This part closes the outer side of a robot's right wheel gearbox, which is also a swinging arm. Datum: wheel axle on the gear plate's outer face; y rearward, z up, depth outward, in mm.

Three wheels, 33.2 across, at z 0:
- y -40.6, depth 0.5 to 4; its 10.2 pinion ends at 9.5
- y -20.3, depth 5 to 8.5; its pinion ends at 14
- y 0, depth 9.8 to 14.2

The motor's pinion is at (-53.7, 15.6), depth to 4.6. The heads of the motor's two screws, 5 across and 2.1 high, stand on the plate at (-60.2, 10.1) and (-47.1, 21). The first two wheels turn on 2 mm pins ending at depths 14.6 and 16, which need outer support. The 5.5 axle ends at 15.6 and has its own bearings. Plate bosses, 4.8 across and 5 high with 1.7 pilots, stand at (19, -11), (-10.2, 21.2) and (-55.5, -16). The arm swings on a 4 mm pin at (-62, 0).

A wall stands at depth 10.1 ahead of y -58, and 19.1 behind y -51. A spring runs above z 30. Stall puts 56 N on the last mesh. 100,000 yearly.

The pins must stay parallel under 56 N at the last mesh, so I mould the case in glass-filled nylon.

Its shape is a step. At full depth over the first wheel it would run into the near wall, so it is only 7 mm high there and 16.3 mm over the other two. A narrow channel makes room for the first pinion. The cavity's radius is 17.4 mm in the shallow part and 17.2 in the deep one, against 16.6 at the tooth tips. Walls are about 1.5 mm.

Bosses of 4.4 mm hold the pins' outer ends and stop 0.2 mm short of the gears, which limits their end play. The axle's end turns free in a 5.9 mm recess. Small pads outside thicken the floor over axle and second pin.

The plate's three bosses enter 5.2 mm bores, which place the case, and screws pass through 2.4 mm holes. At the pivot a boss carries the 4.2 mm bore out to depth 9.8, just short of the wall. Alone, this bore would cut 0.2 mm into the gear cavity and open a slot 1.9 mm wide and 5.4 mm deep, a way out for grease and in for dirt. So the cavity has a 7.2 mm boss round the bore, from the rim to the cavity's floor; that leaves a 1.5 mm wall and stays 1.1 mm clear of the first wheel.

CAD program (build123d, mm):

```python
"""Right gear case, drawn as the left one and mirrored at the end. In the result x points forward, against the brief's y; y is the brief's z, and z its depth."""

import math
from build123d import *

DRAFT = 1
RIB_DRAFT = 0.6  # tall ribs and deep cores
PLAY = 0.2
SMALL_BOSS = 4.8
SMALL_CLEAR = 2.4
MODULE = 0.7
PINION_TEETH, WHEEL_TEETH = 12, 46
STAGE = MODULE * (PINION_TEETH + WHEEL_TEETH) / 2
GEAR_ROOM = 17.4
CASE_WALL = 1.6
CASE_DEPTH = 14.5
CLUSTER_L = 9
CLUSTER_DEPTHS = (0.5, 5)
GEAR_PIN_D, GEAR_PIN_L, GEAR_PIN_DEPTHS = 2, 16, (-1.4, 0)
ARM_X = 130.4
PIVOT = (-62, 0)
PIVOT_D = 4
MOTOR_ANGLE = 130
ARM_SCREWS = [(19, -11), (-10.2, 21.2), (-55.5, -16)]
ARM_SHALLOW = 5.4
AXLE_END = 15.6
AXLE_NECK = 5.5  # knurled for the gear; slim enough to pass the bushes
WELL = [(90.5, -69.5), (140.5, -69.5), (140.5, -58), (149.5, -51), (149.5, 37.5), (105, 37.5), (105, -31.5), (90.5, -31.5)]


def polar(r, angle, centre=(0, 0)):
    return centre[0] + r * math.cos(math.radians(angle)), centre[1] + r * math.sin(math.radians(angle))


def discs(points, d):
    with BuildSketch() as outline:
        with Locations(*points):
            Circle(d / 2)
    return outline.sketch


def figure(*points, r=0, grow=0):
    """A closed outline; a point marked "arc" is the middle of an arc between its neighbours."""
    runs = [run for run in zip(points, points[1:] + points[:1], points[2:] + points[:2]) if len(run[0]) == 2]
    edges = [Edge.make_three_point_arc(a, b[:2], c) if len(b) == 3 else Edge.make_line(a, b) for a, b, c in runs]
    with BuildSketch() as outline:
        make_face(edges)
        if grow:
            offset(amount=grow, kind=Kind.INTERSECTION)
        if r:
            fillet(outline.vertices(), r)
    return outline.sketch


def wrap(*circles):
    """The outline that a band takes round circles (centre, radius), listed counter-clockwise."""
    leave = [math.degrees(math.atan2(b[1] - a[1], b[0] - a[0]) - math.acos((ra - rb) / math.dist(a, b))) for (a, ra), (b, rb) in zip(circles, circles[1:] + circles[:1])]
    points = []
    for k, (centre, r) in enumerate(circles):
        middle = leave[k - 1] + (leave[k] - leave[k - 1]) % 360 / 2
        points += [polar(r, leave[k - 1], centre), (*polar(r, middle, centre), "arc"), polar(r, leave[k], centre)]
    return figure(*points)


def drafted(outline, z0, z1, draft=DRAFT, plane=Plane.XY):
    """The outline at z0, drawn to z1 and narrowing on the way."""
    way, solids = Vector(0, 0, z1 - z0), []
    for face in outline.faces():
        prism = Solid.extrude(face.moved(Location((0, 0, z0))), way)
        if draft:
            prism = prism.draft([side for side in prism.faces() if abs(side.normal_at().Z) < 0.5], Plane((0, 0, z0), z_dir=way), draft)
        solids.append(prism.moved(plane.location))
    return solids


def pad(outline, z0, z1, draft=DRAFT, plane=Plane.XY, mode=Mode.ADD):
    add(drafted(outline, z0, z1, draft, plane), mode=mode)


def pocket(outline, mouth, floor, draft=DRAFT, plane=Plane.XY):
    pad(outline, mouth, floor, draft, plane, Mode.SUBTRACT)


def bosses(points, d, root, tip, draft=DRAFT):
    """Round bosses, d across at the tip."""
    pad(discs(points, d), tip, root, -draft)


def holes(points, d, z0, z1, plane=Plane.XY):
    pocket(discs(points, d), z0, z1, 0, plane)


ORIGIN = [(0, 0)]


def case_pin_seats(first, second):
    for at, depth, pin in zip((first, second), CLUSTER_DEPTHS, GEAR_PIN_DEPTHS):
        bosses([at], 4.4, CASE_DEPTH, depth + CLUSTER_L + PLAY)
        pocket(discs([at], GEAR_PIN_D + 0.03), pin + GEAR_PIN_L, depth + CLUSTER_L, -RIB_DRAFT)


ARM_SECOND, ARM_FIRST = (-STAGE, 0), (-2 * STAGE, 0)
ARM_MOTOR = polar(STAGE, MOTOR_ANGLE, ARM_FIRST)
ARM_BOSS_H = 5
MOTOR_ROOM = 12.4


def arm_outline(grow):
    return wrap((ARM_FIRST, GEAR_ROOM + grow), ((0, 0), GEAR_ROOM + grow)) + wrap((ARM_FIRST, GEAR_ROOM + grow), (ARM_MOTOR, MOTOR_ROOM + grow))


def arm_face():
    return arm_outline(CASE_WALL) + discs(ARM_SCREWS, 8.6) + wrap((PIVOT, 4.6), (polar(14, 180, ARM_FIRST), 8))


def make_left_gear_case():
    shallow, deep = ARM_SHALLOW + 1.6, CASE_DEPTH + 1.8
    deep_room = lambda grow: wrap((ARM_SECOND, GEAR_ROOM + grow), ((0, 0), GEAR_ROOM + grow)) + wrap((ARM_FIRST, 6 + grow), (ARM_SECOND, 9 + grow))
    with BuildPart() as case:
        pad(arm_face(), 0, shallow)
        pad(deep_room(CASE_WALL - 0.3), shallow, deep)
        bosses([ARM_SECOND], 4.6, deep, deep + 0.8)
        bosses(ORIGIN, 9, deep, deep + 0.8)
        bosses([PIVOT], 7.4, shallow, WELL[1][0] - 0.3 - ARM_X)
        pocket(arm_outline(0), 0, ARM_SHALLOW)
        pocket(deep_room(-0.2), ARM_SHALLOW, CASE_DEPTH)
        bosses([PIVOT], 7.2, ARM_SHALLOW, 0)  # walls the pivot's bore off from the gears
        case_pin_seats(ARM_FIRST, ARM_SECOND)
        holes(ORIGIN, AXLE_NECK + 2 * PLAY, CASE_DEPTH, AXLE_END + 0.4)
        holes([PIVOT], PIVOT_D + PLAY, 0, deep)
        pocket(discs(ARM_SCREWS, SMALL_BOSS + 0.4), 0, ARM_BOSS_H)
        holes(ARM_SCREWS, SMALL_CLEAR, 0, shallow)
    return case.part


piece = make_left_gear_case()

with BuildPart() as other:
    mirror(piece, about=Plane.YZ)

result = other.part
```
